A toy astronaut's helmet needs a dark, glossy front through which two eyes glow. Datum: centre of its seat in the head, seen from the front; x right, z up, in mm.
- Seat: an oval recess 84.3 wide and 72.3 high, its floor a sphere of radius 398.2 that leans back 11 degrees.
- Four through holes of 2.6 at (±34, 14.6) and (±16, -29.4); the head is about 2.7 thick there and open behind.
- A forehead boss cuts into the top: an oval 22.4 x 16.7 centred at z 35, ending below at z 29.1.
- The eyes are raised lines on a translucent polycarbonate lens behind, centred at (±17.8, 3.4): arcs of radius 7.8, 1.5 wide, and a 3.7 dot. They must end flush, with no slit.
- A fall gives 300 g. Fingers must find no edge to lift.
- 60,000 a year.

The slit decides the method. A lens pushed into slots always leaves a gap, so the visor is moulded over it. Dark polycarbonate fuses with the polycarbonate lens, and a polished mould gives the gloss.

The plate is 84 x 72 mm, which leaves 0.15 mm all round in the seat, and is notched round the forehead boss. It is 1.8 mm thick between two concentric spheres, so the wall is even and the front slightly convex. The eye lines pass right through it.

Four pegs of 2.4 mm go through the head and are heat-staked into heads 4.2 mm across and 1 mm high. Visor and lens weigh about 13 g, so a 300 g shock pulls with 38 N. The upper two pegs lie nearer the middle of that weight and take two thirds of the pull, 13 N each: 2.8 MPa in their section. The pegs stand straight along the mould's opening direction, although the face leans.

The part in build123d (millimetres):

```python
"""Visor, in its place in the figure: the front faces -y and z counts from the floor, so the brief's datum lies at x = 0, z = 122.4.

It is drawn as staked. It leaves the mould with straight pegs that stand 3.1 mm out behind the head (staked = False).
"""

import functools
import math
from build123d import *

WALL = 1.8
DRAFT = 0.6  # degrees, on posts, ribs and hidden seats
LEAN = math.tan(math.radians(DRAFT))
GAP = 0.15  # between mouldings that nest
LEAD_IN = 0.3
FACE_Y = -36.8
FACE_Z = 122.4
FACE_TILT = 11
FACE = Plane((0, FACE_Y, FACE_Z), x_dir=(1, 0, 0), z_dir=(0, -math.cos(math.radians(FACE_TILT)), math.sin(math.radians(FACE_TILT))))
VISOR_W, VISOR_H, VISOR_R, VISOR_CROWN, VISOR_T = 84, 72, 400, 1.7, 1.8
VISOR_CENTRE = FACE.origin - FACE.z_dir * (VISOR_R - VISOR_CROWN)
VISOR_PEGS = [(-34, 137), (34, 137), (-16, 93), (16, 93)]
PEG_D = 2.4
STAKE_D = 4.2
STAKE_H = 1
EYE_PITCH, EYE_Z, EYE_R, EYE_LINE, EYE_SWEEP, EYE_DOT = 35.6, 125.8, 7.8, 1.5, 138, 3.7
EYES = [(-EYE_PITCH / 2, EYE_Z), (EYE_PITCH / 2, EYE_Z)]
BROW = [(-6, 27, 147, 166.5), (-18, 25, 148, 166.3), (-29, 22.4, 149, 165.7), (-36, 19.4, 150.5, 164.2), (-41, 14, 153, 161.6)]
BROW_Z = 151.5


def at_y(y):
    """The plane across the figure at y: sketches on it are in x and z, and extrude toward the front."""
    return Plane.XZ.offset(-y)


def post(x, z, tip, root, d):
    """A round post or hole along y, d across at its tip and growing by the draft toward its root."""
    way = math.copysign(1, root - tip)
    return Solid.make_cone(d / 2, d / 2 + abs(root - tip) * LEAN, abs(root - tip), Plane((x, tip, z), x_dir=(0, 0, 1), z_dir=(0, way, 0)))


def nosed(x, z, tip, root, d, lead_in):
    """A post with a lead-in at its tip."""
    with BuildPart() as pin:
        add(post(x, z, tip, root, d))
        chamfer(pin.edges().filter_by(GeomType.CIRCLE).sort_by(SortBy.RADIUS)[0], lead_in)
    return pin.part


@functools.cache
def visor_ball(depth):
    """The sphere that lies that far behind the visor's front."""
    return Solid.make_sphere(VISOR_R - depth, Plane(VISOR_CENTRE, x_dir=(0, 1, 0)))


def ball_y(x, z, depth):
    return VISOR_CENTRE.Y - math.sqrt((VISOR_R - depth) ** 2 - x**2 - (z - VISOR_CENTRE.Z) ** 2)


def stake_y(x, z):
    """The flat behind the visor's seat on which a peg is staked."""
    return round(ball_y(x, z, VISOR_T + WALL) + 0.9, 1)


def visor_outline(grow):
    """The visor seen from the front: an oval, notched round the forehead boss."""
    _, wide, low, high = BROW[2]
    with BuildSketch() as notch:
        with Locations((0, (low + high) / 2)):
            Ellipse(wide / 2 + 2 * GAP - grow, (high - low) / 2 + 2 * GAP - grow)
        split(bisect_by=Plane((0, BROW_Z - 2 * GAP + grow, 0), z_dir=(0, 1, 0)))
    with BuildSketch() as outline:
        with Locations((0, FACE_Z)):
            Ellipse(VISOR_H / 2 + grow, VISOR_W / 2 + grow, rotation=90)
        add(notch.sketch, mode=Mode.SUBTRACT)
    return outline.sketch


def eye_marks():
    """Both eyes, as ribs that run forward through the visor: an arc above, an arc below and a dot."""
    with BuildSketch() as eye:
        for middle in (90, 270):
            with BuildLine(mode=Mode.PRIVATE) as line:
                CenterArc((0, 0), EYE_R, middle - EYE_SWEEP / 2, EYE_SWEEP)
            SlotArc(line.wire(), EYE_LINE + 0.1)
        Circle(EYE_DOT / 2 + 0.05)
    with BuildPart() as marks:
        with BuildSketch(at_y(-32)):
            with Locations(*EYES):
                add(eye.sketch)
        extrude(amount=10, taper=DRAFT)
    return marks.part


staked = True

with BuildPart() as pegs:
    for x, z in VISOR_PEGS:
        tail = 0 if staked else STAKE_H * (STAKE_D / (PEG_D - 0.03)) ** 2
        if not staked:
            add(nosed(x, z, stake_y(x, z) + tail, -48, PEG_D - 2 * tail * LEAN, LEAD_IN))
        else:
            add(post(x, z, stake_y(x, z), -48, PEG_D))
            with BuildSketch(at_y(stake_y(x, z))):
                with Locations((x, z)):
                    Circle(STAKE_D / 2)
            extrude(amount=-STAKE_H)
    add(visor_ball(VISOR_T / 2), mode=Mode.INTERSECT)
with BuildPart() as visor:
    with BuildSketch(at_y(-20)):
        add(visor_outline(0))
    extrude(amount=30)
    add(eye_marks(), mode=Mode.SUBTRACT)
    add(visor_ball(0), mode=Mode.INTERSECT)
    add(visor_ball(VISOR_T), mode=Mode.SUBTRACT)
    add(pegs.part)

result = visor.part
```
